A 432 mm glass sphere with a vehicle's computer is held between two of these cradles, one above and one below, each on the outer faces of two rails 95 mm from the sphere's centre; the rails are 20 mm wide, 229 mm to each side, with M5 threads in those faces 110 and 210 mm fore and aft of the centre. Four rubber edge cushions a cradle touch the glass: each is 60 mm long, grips a 6 mm edge and has a 14 mm round nose reaching 9 mm past it, to be squeezed 1.8 mm. Three 10 mm pins on the glass, at 30°, 150° and 270° round the vertical (anticlockwise from forward, as seen from above), slope down 25° with their tips 237.5 mm from the centre, and the lower cradle must stop them turning. The sphere weighs about 22 kg and pulls up with some 210 N in sea water; the skin allows 240 mm to each side. Yearly need: 24.

The cushions grip a 6 mm edge, so a flat 6 mm plate of 6061-T6 with a large hole is enough: laser-cut, countersunk in a jig and anodised. It is 460 × 473 mm, to reach both rails inside the skin.

At the plate's mid-height, 98 mm from the centre, the glass is 192.5 mm in radius. The hole's 204 mm radius leaves 11.5 mm of room there. A straight cushion needs a straight seat, so four flats are left in the hole, 200.3 mm from the centre. That distance gives the 1.8 mm squeeze, and each flat is about 77 mm long for a 60 mm cushion.

Three slots, 10.3 mm wide, run out to 219 mm and let the pins in with 0.3 mm of play. They point at the centre, so the sphere can settle on its rubber but not turn. The upper cradle has the same slots unused, which keeps it to one part. Eight countersunk M5 screws hold each plate to the rails.

CAD program (OpenSCAD, mm):

```openscad
// Sphere cradle, drawn as the upper one: x runs forward along the rails and z up from their outer face, 95 over the sphere's centre.
//
// The lower cradle is turned over about x, so the slots are drawn at minus the pins' angles. SPHERE_X and the two spans are stations along the vehicle.

$fn = 96;
eps = 0.01;

CLEARANCE = 5.5;  // M5, ISO 273, medium
RAIL_Y = 229;
RAIL_Z = 75;
RAIL_H = 40;
RAIL_TOP = RAIL_Z + RAIL_H / 2;
DECK_MARGIN = 20;  // from the end of a span to its screws

function on_ball(radius, x) = sqrt(pow(radius, 2) - pow(x, 2));

SPHERE_X = 1150;
SPHERE_R = 216;
CRADLE = [920, 1380];
CRADLE_WAIST = [1020, 1280];
CRADLE_HALF = 236.5;
CRADLE_T = 6;
CRADLE_BORE_R = 204;
// eight rubber pads clamp the glass with some 240 N each; 0.5 on its radius leaves them pressing
PAD = [21, 60, 14];
PAD_NOSE = 9;
PAD_SQUEEZE = 1.8;
PAD_ANGLES = [55, 125, 235, 305];
PAD_SEAT = round(10 * (on_ball(SPHERE_R + PAD[2] / 2 - PAD_SQUEEZE, RAIL_TOP + CRADLE_T / 2) + PAD_NOSE - PAD[2] / 2)) / 10;
SPHERE_KEY_ANGLES = [30, 150, 270];
SPHERE_KEY_SLOT = 10.3;
SPHERE_KEY_REACH = 219;

function length(span) = span[1] - span[0];

function deck_stations(span) = [span[0] + DECK_MARGIN, span[1] - DECK_MARGIN];

module rounded_rectangle(size, r) {
    offset(r = r)
        square([size[0] - 2 * r, size[1] - 2 * r], center = true);
}

// Clearance hole and 90 degree seat for an ISO 10642 screw whose top lies at the origin.
module countersunk(size, depth) {
    head = 2.24 * size / 2;
    r = CLEARANCE / 2;
    rotate_extrude()
        polygon([
            [0, 0.6],
            [head + 0.6, 0.6],
            [r, r - head],
            [r, -depth - eps],
            [0, -depth - eps]
        ]);
}

module cradle_profile() {
    difference() {
        union() {
            difference() {
                rounded_rectangle([length(CRADLE), 2 * CRADLE_HALF], 6);
                circle(CRADLE_BORE_R, $fn = 360);
            }
            // straight seats for the pads
            for (angle = PAD_ANGLES)
                rotate(angle)
                    translate([PAD_SEAT, -0.75 * PAD[1]])
                        square([10, 1.5 * PAD[1]]);
        }
        for (angle = SPHERE_KEY_ANGLES)
            rotate(-angle)
                translate([SPHERE_KEY_REACH - 30 / 2, 0])
                    rounded_rectangle([30, SPHERE_KEY_SLOT], 3);
    }
}

module cradle() {
    difference() {
        linear_extrude(CRADLE_T)
            cradle_profile();
        for (span = [CRADLE, CRADLE_WAIST], x = deck_stations(span), side = [1, -1])
            translate([x - SPHERE_X, side * RAIL_Y, CRADLE_T])
                countersunk(5, CRADLE_T);
    }
}

cradle();
```
